The walls of an outdoor cabinet come in two bands, and the upper one stands out over the lower so that rain runs off. This part holds the upper band away from a corner post.

- The inner face of the upper wall must lie 6 mm off the post. At these corners the 2 mm folded edge of the next wall lies between.
- Heights are from the top edge of the lower wall, which lies against the same post face and must stay free.
- M6 screws pass through from outside into the post, 17 mm from its corner, at 13, 82, 137, 263 and 390 mm. The post's face is 50 mm wide.
- It has to stay in place when the walls are taken off.
- It bears the screws' clamp and a share of a wall of about 8 kg, with 1 g sideways on the lorry.
- Rain may creep in behind the wall.
- Yearly need: 360.

Of the 6 mm to be filled, the folded edge takes 2, so the packer is 4 mm thick. A single strip behind all five screws keeps the wall straight, where loose washers would fall out each time the wall is removed.

I saw it from 30 x 4 mm flat bar, 414 mm long. It starts 1 mm above the lower wall, so that wall can lie flat, and ends 25 mm past the last screw. With the holes on its middle line, 17 mm from the post's corner, a 30 mm width stays 2 mm inside that corner.

The holes are 7 mm, plain clearance for M6, because the thread is in the post. Each screw squeezes wall, folded edge and packer as one solid stack, so the sheet isn't pulled hollow.

The strip is mild steel like the post, is welded to it and gets its zinc with the frame.

CAD program (build123d, mm):

```python
"""Packer. Sets the upper band out over the lower one. Heights here are from the ground; the lower wall's top edge is at 1125."""

from build123d import *

PACKER_W, PACKER_TOP = 30, 1540
T = 2
LOWER = (142, 1125)
SCREW_HOLE = 7
UPPER_SCREWS = [1138, 1207, 1262, 1388, 1515]
UP = (Align.CENTER, Align.CENTER, Align.MIN)


def grid(us, vs):
    return [(u, v) for u in us for v in vs]


t = 2 * T

with BuildPart() as packer:
    with Locations((0, 0, LOWER[1] + 1)):
        Box(PACKER_W, t, PACKER_TOP - LOWER[1] - 1, align=UP)
    with Locations(Plane.XZ), Locations(*grid([0], UPPER_SCREWS)):
        Hole(SCREW_HOLE / 2)

result = packer.part
```
